Glass needles break and are changed often. The part wanted here holds a needle's rear end at the tip of a micromanipulator, two off a year.

Measured from the middle of its clamp:
- Clamp: a 4.1 mm bore, 14 long, with an M3 set screw from one side.
- Needle: 1.0 mm glass, 120 long, its rear end about 8 mm inside the front of this part.
- Front of this part: 84 mm ahead.
- Collet: slit plastic, 3.2 across, 10 long, tapering at 60° to 1.4 at its rear end. It must be centred and closed on the glass.
- Closing nut: M4 × 0.5, covering the last 5 mm.
- Cutting forces are a few millinewtons.
- Splashes of salt solution; wiped with alcohol.
- The part must come out of the clamp forward or backward.

Salt splashes and a fine thread point to stainless steel, and 303 cuts cleanly at this size. It can pit where salt dries on it, so it relies on the wiping. The part is turned from 4 mm ground bar, so its outside needs no work where it is clamped. It is passivated.

It is 91 mm long and starts flush with the back of the clamp. Nothing on it is wider than 4 mm, so it slides out either way.

The front has an M4 × 0.5 thread with a relief behind it. The fine pitch leaves more wall round the mouth than a standard M4 and closes the collet gently. The mouth is a 60° cone, 2.6 mm wide, which matches the collet's taper and centres it. Behind it a 1.1 mm bore ends 8 mm from the front, so the glass has a stop and support for its tail.

Bending of the 77 mm ahead of the clamp moves the needle's tip only about 0.7 µm per millinewton.

The part in CadQuery (millimetres):

```python
"""Needle holder."""

from math import radians, tan
import cadquery as cq

LEAD_IN = 0.4
HOLDER_D, HOLDER_BACK, HOLDER_FRONT, HOLDER_THREAD_L, HOLDER_BORE, HOLDER_BORE_L = 4, 7, 84, 6, 1.1, 8
HOLDER_MOUTH = 2.6
STEEP = 0.5 / tan(radians(30))


def turned(profile):
    """Revolves (diameter, z) points about z."""
    return (
        cq.Workplane("XZ")
        .polyline([(d / 2, z) for d, z in profile])
        .close()
        .revolve(360, (0, 0), (0, 1))
    )


def spigot(d, start, end):
    """Profile points of a pilot from its root to its chamfered end."""
    lead = LEAD_IN if end > start else -LEAD_IN
    return [(d, start), (d, end - lead), (d - 2 * LEAD_IN, end)]


def stud(d, pitch, start, end):
    """Profile points of a thread from its shoulder, over its relief, to its chamfered end."""
    way, root = (1 if end > start else -1), round(d - 1.4 * pitch, 1)
    relief = start + way * max(1.5, 2 * pitch)
    return [(root, start), (root, relief), (d, relief), (d, end - way * (d - root) / 2), (root, end)]


HOLDER_RELIEF = HOLDER_FRONT - HOLDER_THREAD_L - 2
HOLDER_PROFILE = [
    (0, -HOLDER_BACK),
    *spigot(HOLDER_D, HOLDER_RELIEF, -HOLDER_BACK)[::-1],
    *stud(HOLDER_D, 0.5, HOLDER_RELIEF, HOLDER_FRONT),
    (HOLDER_MOUTH, HOLDER_FRONT),
    (HOLDER_BORE, HOLDER_FRONT - (HOLDER_MOUTH - HOLDER_BORE) * STEEP),
    (HOLDER_BORE, HOLDER_FRONT - HOLDER_BORE_L),
    (0, HOLDER_FRONT - HOLDER_BORE_L),
]

holder = turned(HOLDER_PROFILE)

result = holder
```
